Welding current has to leave a turning steel table without passing through its bearing. Please design the track on the table's underside that two fixed brushes run on. We build 120 tables a year.

The table's centre is the datum. The brushes are copper-graphite, 40 mm in diameter, and press upward with about 43 N each. Their centres lie at x = -87, y = ±50 mm. The current is 600 A at 50 percent duty, and the table turns endlessly in both directions at up to 0.5 rpm.

The underside is a flat, bare steel disc, 19 mm thick. A hub surrounds the space with a bore of 310 mm. A gear pinion passes 20 mm below the disc, and nothing may touch it. Dust and some grease will reach the track, so it should be possible to replace it.

The brush centres lie √(87² + 50²) = 100 mm from the middle, so the brushes sweep from 80 to 120 mm radius. A flat ring of 150 mm bore and 290 mm outside covers that with 5 mm to spare inside. The wider outer margin is for the screws.

Copper keeps the resistance low and suits the brushes. The ring also lies flat on the bare disc over 48,000 mm², but current enters it mainly round its screws, where the two are pressed together.

Six M5 countersunk screws on a 270 mm circle hold it and let it be replaced. Their 11.2 mm sinks end at 129 mm radius, 9 mm outside the brush track, so no brush crosses an edge. At 5 mm thick, the ring takes the sinks with 2 mm of straight hole left, and stays 15 mm above the pinion.

It is laser-cut from plate, then drilled and countersunk. The copper stays bare.

The part in CadQuery (millimetres):

```python
"""Earth ring, drawn upside down about the table's centre: z = 0 lies against the disc, and the brushes run on the face at z = 5."""

from math import cos, radians, sin
import cadquery as cq


def polar(radius, angle):
    return (radius * cos(radians(angle)), radius * sin(radians(angle)))


def circle_of(diameter, count, start=0):
    return [polar(diameter / 2, start + 360 * k / count) for k in range(count)]


CLEAR = {3: 3.4, 5: 5.5, 6: 6.6, 8: 9, 10: 11, 12: 13.5, 16: 17.5, 20: 21}
COPPER_T, EARTH_D, EARTH_BORE = 5, 290, 150
EARTH_SCREWS = circle_of(270, 6)
EARTH_SINK = 11.2

ring = (
    cq.Workplane("XY")
    .circle(EARTH_D / 2)
    .circle(EARTH_BORE / 2)
    .extrude(COPPER_T)
    .faces(">Z")
    .workplane(origin=(0, 0, COPPER_T))
    .pushPoints(EARTH_SCREWS)
    .cskHole(CLEAR[5], EARTH_SINK, 90)
)

result = ring
```
